We need 100,000 labels a year to identify a hobby servo. Each goes by hand into a square-cornered recess, 10.5 x 15 mm and 0.4 mm deep, in a flat panel of glass-filled nylon, and must stay put through dust, handling and air at 45 °C without standing above the panel.

Handling peels a label from its edges, so the whole thickness has to lie below the panel. Self-adhesive PET film 0.2 mm thick leaves the surface 0.2 mm down in the 0.4 mm recess.

The outline is 9.8 x 14 mm. That leaves 0.35 mm at each side and 0.5 mm at each end, enough to place it by hand without an edge riding up the recess wall. The corners are rounded to 0.5 mm, since a sharp corner is where film starts to lift. The shape is flat and plain, so it is blanked on a steel-rule die.

The part in FreeCAD (millimetres):

```python
"""Label."""

import FreeCAD as App
import Part
from FreeCAD import Vector

LABEL_L, LABEL_W, LABEL_T, LABEL_R = 9.8, 14, 0.2, 0.5

label = Part.makeBox(LABEL_L, LABEL_W, LABEL_T, Vector(-LABEL_L / 2, -LABEL_W / 2, 0))
corners = [e for e in label.Edges if e.BoundBox.ZLength > LABEL_T / 2]
label = label.makeFillet(LABEL_R, corners)

result = label
Part.show(result)
```
